- Holds a gauze strainer in the filler neck of an oil tank, so that chips stay out during filling. It lifts out with the gauze for cleaning.
- Gauze: stainless sleeve, 18 mm outside, 0.3 mm wall, 80 mm long, closed at the bottom. It hangs from the collar.
- Neck: 18.4 mm bore; its top edge is flat out to about 22.9 mm.
- Cap: screws on outside the neck with an M25×1.5 thread, 23.4 mm inside its crests. Its flat inner face presses the collar down.
- Load: the cap's pressure, and the weight of gauze and oil, under 1 N.
- Oil of up to 1,000 cSt is poured through it, so the opening should be wide.
- Mineral oil, −5 to 40 °C, indoors.
- 1,500 a year. Money for a small mould is available.

Gauze alone has no edge to hang by, so the collar gives it a flange and a spigot. Both are plain rings, moulded in PA6, which withstands mineral oil.

The flange is 23 mm across and 1.5 mm thick. It covers the neck's top edge and still passes inside the cap's thread, where the cap clamps it.

The spigot reaches 6 mm down and fits inside the sleeve with 0.03 to 0.1 mm a side for adhesive. The sleeve starts 0.5 mm below the flange, clear of the 0.4 mm fillet there, and overlaps the spigot by 5.5 mm. That gives about 300 mm² of bond for a load under 1 N. Putting the spigot inside the gauze keeps the outside at 18 mm, so it slides into the neck.

The opening is 14.2 mm at its narrowest. Walls are about 1.5 mm throughout, so they cool evenly, and bore and spigot both taper downward by about 0.7° a side to leave the mould.

The model, in OpenSCAD:

```openscad
// Strainer collar. Flange on z = 0; the gauze sleeve is bonded over its spigot.

$fn = 96;

GLUE_GAP = 0.06;
SIEVE_D = 18;
COLLAR_D = 23;
COLLAR_T = 1.5;
SIEVE_T = 0.3;
COLLAR_L = 6;
FILLET_R = 0.4;

// Half section about Z from [diameter, z] corners.
module turned(corners) {
    polygon([for (c = corners) [c[0] / 2, c[1]]]);
}

d = SIEVE_D - 2 * SIEVE_T - GLUE_GAP;

// The inner corner between spigot and flange is filleted.
rotate_extrude()
    offset(r = -FILLET_R) offset(delta = FILLET_R)
        turned([
            [COLLAR_D, 0],
            [COLLAR_D - 0.1, COLLAR_T],
            [d - 2.9, COLLAR_T],
            [d - 3.1, -COLLAR_L],
            [d - 0.15, -COLLAR_L],
            [d, 0]
        ]);
```
